- Holds an end-position switch where a passing magnet works it; one at each end of a handling module, 600 a year.
- Datum: magnet's upright path, stop bracket's front face, housing's lower edge. Plus is outboard.
- Bracket: M3 threads at +21, 44 and 52 mm up; outer face at +27.
- Switch: 30 mm long, for T-slot 8, centred 69 mm up at 0. Users may add more, further inboard.
- Magnet post: 8 mm wide, front end 12.5 mm out.
- Cover: inside face 23.5 mm out at +10.
- Plug clip: M3 at +21, 102 mm up.
- A 4 mm hexagon key must reach a clamp screw behind, at -3, 45 mm up.
- Load: cable pull only. The magnet's field must pass.

Switch slots of constant section suit an extrusion, and aluminium lets the field through: 6063-T6, sawn to 82 mm, drilled and anodised.

The section is a foot, a 2.5 mm web and a head. The foot lies on the bracket, and its lip hooks over the outer face, so the rail cannot turn on its two close-set screws. The web stands outboard of the magnet post. The head starts 14.5 mm out, 2 mm in front of the post, and ends at 22 mm, inside the cover.

Three slots at 8.5 mm pitch take the end switch and any added inboard. Each is 5.5 mm deep in a 7.5 mm head, which leaves a 2 mm floor.

Four 3.4 mm holes lie 8 and 16 mm from the ends: two for the bracket, one of the others for the plug clip. A 6 mm hole lets the key through to the clamp screw. All holes are repeated at both ends, so the same piece, turned over, serves left and right.

The part in build123d (millimetres):

```python
"""Sensor rail. Drilled at both ends, so that one piece serves left and right. Y = 0 is its mid-length, 77 mm above the housing's lower edge."""

from build123d import *

CLEARANCE = {2: 2.2, 3: 3.4, 4: 4.5, 5: 5.5, 6: 6.6}
UPPER_SLOT_UP = 146
LOWER_SLOT_UP = 45
Y_STROKE = 144
BEND_R = 45
RUN_UP = 125
LEG = Y_STROKE / 2
BEND_ACROSS, BEND_UP = LEG - BEND_R, RUN_UP - BEND_R
CAM_EDGE = 80
CAM_SCREWS = [(37, UPPER_SLOT_UP - BEND_UP), (59, LOWER_SLOT_UP - BEND_UP)]
CAM_SIDE = BEND_ACROSS + CAM_EDGE
MAGNET_ACROSS = 17
BRACKET_T = 9
SENSOR_RAIL_L, SENSOR_RAIL_H, SENSOR_HEAD_T, SENSOR_HEAD_W, SENSOR_SLOTS, SENSOR_PITCH = 82, 22, 7.5, 21.5, 3, 8.5
SENSOR_SLOT = [(2.6, 0), (2.6, 2), (3.3, 2), (3.3, 5.5)]  # for T-slot switches, type 8
SENSOR_WEB, SENSOR_FOOT_T, SENSOR_LIP, KEY_HOLE_D = (7, 9.5), 4, (2.5, 3), 6
SENSOR_SCREW_ACROSS = 21
SENSOR_SCREWS = (8, 16)
SENSOR_ACROSS = LEG + MAGNET_ACROSS
SENSOR_FOOT_UP = 36
HANDS = (-1, 1)
HANGING = (Align.CENTER, Align.CENTER, Align.MAX)


def drilled(d, depth):
    """A hole going down from each current location."""
    Cylinder(d / 2, depth, align=HANGING, mode=Mode.SUBTRACT)


def t_slot(half):
    """A slot's outline, its mouth on the X axis and its depth along +Y."""
    return [*half, *[(-x, y) for x, y in reversed(half)]]


def sensor_section():
    """Foot, web and head: X outward, Y out. The foot's lip lies against the bracket's outer face. The inner slots are free for switches at waiting positions."""
    (inner, outer), back, (lip_t, lip_h) = SENSOR_WEB, SENSOR_RAIL_H - SENSOR_HEAD_T, SENSOR_LIP
    face = CAM_SIDE + BRACKET_T - SENSOR_ACROSS
    with BuildSketch(mode=Mode.PRIVATE) as section:
        Polygon((inner, 0), (face, 0), (face, -lip_h), (face + lip_t, -lip_h), (face + lip_t, SENSOR_FOOT_T), (outer, SENSOR_FOOT_T), (outer, SENSOR_RAIL_H),
                (-SENSOR_HEAD_W, SENSOR_RAIL_H), (-SENSOR_HEAD_W, back), (inner, back), align=None)
        fillet(section.vertices().sort_by_distance((face, 0))[1:], 0.8)
        with Locations(*[Location((-k * SENSOR_PITCH, SENSOR_RAIL_H), 180) for k in range(SENSOR_SLOTS)]):
            Polygon(*t_slot(SENSOR_SLOT), align=None, mode=Mode.SUBTRACT)
    return section.sketch


SENSOR_RAIL_HOLES = [(SENSOR_SCREW_ACROSS, h * (SENSOR_RAIL_L / 2 - end)) for h in HANDS for end in SENSOR_SCREWS]
KEY_HOLES = [(BEND_ACROSS + CAM_SCREWS[1][0] - SENSOR_ACROSS, h * (SENSOR_FOOT_UP + SENSOR_RAIL_L / 2 - LOWER_SLOT_UP)) for h in HANDS]

with BuildPart() as part:
    extrude(Plane.XZ * sensor_section(), amount=SENSOR_RAIL_L / 2, both=True)
    with Locations(*[(x, y, SENSOR_FOOT_T) for x, y in SENSOR_RAIL_HOLES]):
        drilled(CLEARANCE[3], SENSOR_FOOT_T)
    with Locations(*[(x, y, SENSOR_RAIL_H) for x, y in KEY_HOLES]):  # lets a key reach the cam's lower screw
        drilled(KEY_HOLE_D, SENSOR_HEAD_T)

result = part.part
```
